This ring sits between the base and the shell of a hoist's release head. It centres the shell and carries two contact tracks.

Heights count from its underside.
- Base: a boss 175.6 mm across and 8 mm high stands inside the ring. Sixteen M5 screws come up through the base on a 190 mm circle and reach 8 mm.
- Shell: 235 mm outside, 8 mm wall, standing at 8 mm height. The head's tie rods press it down with more than 7 kN.
- Tracks: on an insulating ring, 270 mm outside and 235.6 mm inside, bonded on at 10 mm height. Their leads run inward through a notch in that ring, turn down on the −X side about 122 mm from the axis, and must get inside the shell.

The head enters a ring of 286 mm bore. Vacuum and dry. One a year.

S355 plate, 10 mm thick, is laser-cut to outline, then recessed on a lathe. Only the shell's seat needs that accuracy.

The recess is 235.2 mm across and 2 mm deep, so the shell has 0.1 mm all round and stands level with the base's boss. Steel takes the clamping easily: 7 kN on the shell's 5,700 mm² end is 1.2 MPa. It also gives the M5 screws a sound thread in the 8 mm left under the recess.

The bore is 176 mm, 0.2 mm clear of the boss. A slot 10 mm wide, from 100 to 126 mm radius, lets the leads pass beneath the shell's wall to the inside.

The rim has 48 shallow teeth, 270 mm at the root and 280 mm at the tip. The root leaves the insulator fully supported, and the tips pass the 286 mm bore with 3 mm to spare. The ring is blackened.

The model, in CadQuery:

```python
"""Toothed ring. It centres the shell, and carries the two tracks."""

import math
import cadquery as cq

FLANGE_SCREWS = 16
TOOTH_T = 10
TOOTH_SEAT = 2
TOOTH_BORE = 176
TOOTH_ROOT = 270
TOOTH_TIP = 280
TEETH = 48
TOOTH_SCREW_R, WIRE_SLOT = 95, (100, 126, 10)
SHELL_D = 235


def polar(radius, angle):
    return radius * math.cos(math.radians(angle)), radius * math.sin(math.radians(angle))


def circle_of(radius, count, start=0):
    return [polar(radius, start + 360 * k / count) for k in range(count)]


TOOTH_POINTS = circle_of(TOOTH_SCREW_R, FLANGE_SCREWS)

step = 360 / TEETH
outline = [
    polar(d / 2, step * (k + part))
    for k in range(TEETH)
    for d, part in ((TOOTH_TIP, -0.2), (TOOTH_TIP, 0.2), (TOOTH_ROOT, 0.3), (TOOTH_ROOT, 0.7))
]

ring = (
    cq.Workplane("XY")
    .circle(TOOTH_BORE / 2)
    .polyline(outline)
    .close()
    .extrude(TOOTH_T)
    .faces(">Z")
    .workplane(origin=(0, 0, TOOTH_T))
    .pushPoints([(-(WIRE_SLOT[0] + WIRE_SLOT[1]) / 2, 0)])
    .slot2D(WIRE_SLOT[1] - WIRE_SLOT[0], WIRE_SLOT[2])
    .cutThruAll()
    .pushPoints([(0, 0)])
    .circle((SHELL_D + 0.2) / 2)
    .cutBlind(-TOOTH_SEAT)
    .pushPoints(TOOTH_POINTS)
    .circle(5 / 2)
    .cutThruAll()
)

result = ring
```
